On each flank of a mine rover, a box 176 mm long and 166 mm high shields a sealed motor driver and its cable loops from stones, and this part closes the box's outer end. Measured from the middle of that end, it meets the rim of the box's 2 mm aluminium walls and six pillars, 12 mm across and threaded M5, at x = ±79.5 and y = 0 and ±74.5 mm; a trim strip 20 mm wide and 2 mm thick lies over it along one 166 mm edge and shares three of those threads. The walls are slipped over the pillars and fastened to nothing, so this part alone keeps them on the rover. Beyond that it carries only knocks, must come off when the driver is changed, may add no more than 10 mm to the box with strip and screw heads, and is needed 24 times a year.

The box's rim and the pillars fix the outline and the holes, so what is left to choose is the sheet. I take 2 mm 5052, laser-cut to 176 x 166 mm. It lies on the rim all round and on six pillars, so a knock lands at most 80 mm from a support, and it needs no fold to stiffen it. Being aluminium like the walls, it doesn't set up corrosion with them in the wet.

The six holes are 5.5 mm for M5, which leaves 0.5 mm of play for a welded box. They stand 8.5 mm in from the edges, so 5.75 mm of metal remains outside each. With 2 mm of strip and button heads of 2.75 mm, the stack is 6.75 mm, inside the 10 allowed. The corners are rounded to 3 mm and the edges tumbled, since hands and cables pass them. Powder coat covers the sheet.

CAD program (FreeCAD, mm):

```python
"""Side box face."""

import FreeCAD as App
import Part
from FreeCAD import Vector

BOX_L = 176
BOX_H = 166
BOX_T = 2
PILLAR_D = 12
PILLARS = [(i * (BOX_L / 2 - BOX_T - PILLAR_D / 2 - 0.5), k * (BOX_H / 2 - BOX_T - PILLAR_D / 2 - 0.5)) for i in (1, -1) for k in (1, 0, -1)]
CLEAR = {2.5: 2.9, 3: 3.4, 4: 4.5, 5: 5.5, 6: 6.6, 8: 9, 10: 11}
DOWN = Vector(0, 0, -1)


def flat(points, z=0):
    return [Vector(x, y, z) for x, y in points]


def drill(shape, places, d, depth):
    """Holes that go down from each place."""
    return shape.cut([Part.makeCylinder(d / 2, depth, place, DOWN) for place in places])


face = Part.makeBox(BOX_L, BOX_H, BOX_T, Vector(-BOX_L / 2, -BOX_H / 2, 0))
corners = [e for e in face.Edges if e.BoundBox.ZLength > BOX_T / 2]
face = face.makeFillet(3, corners)
face = drill(face, flat(PILLARS, BOX_T), CLEAR[5], BOX_T)

result = face
Part.show(result)
```
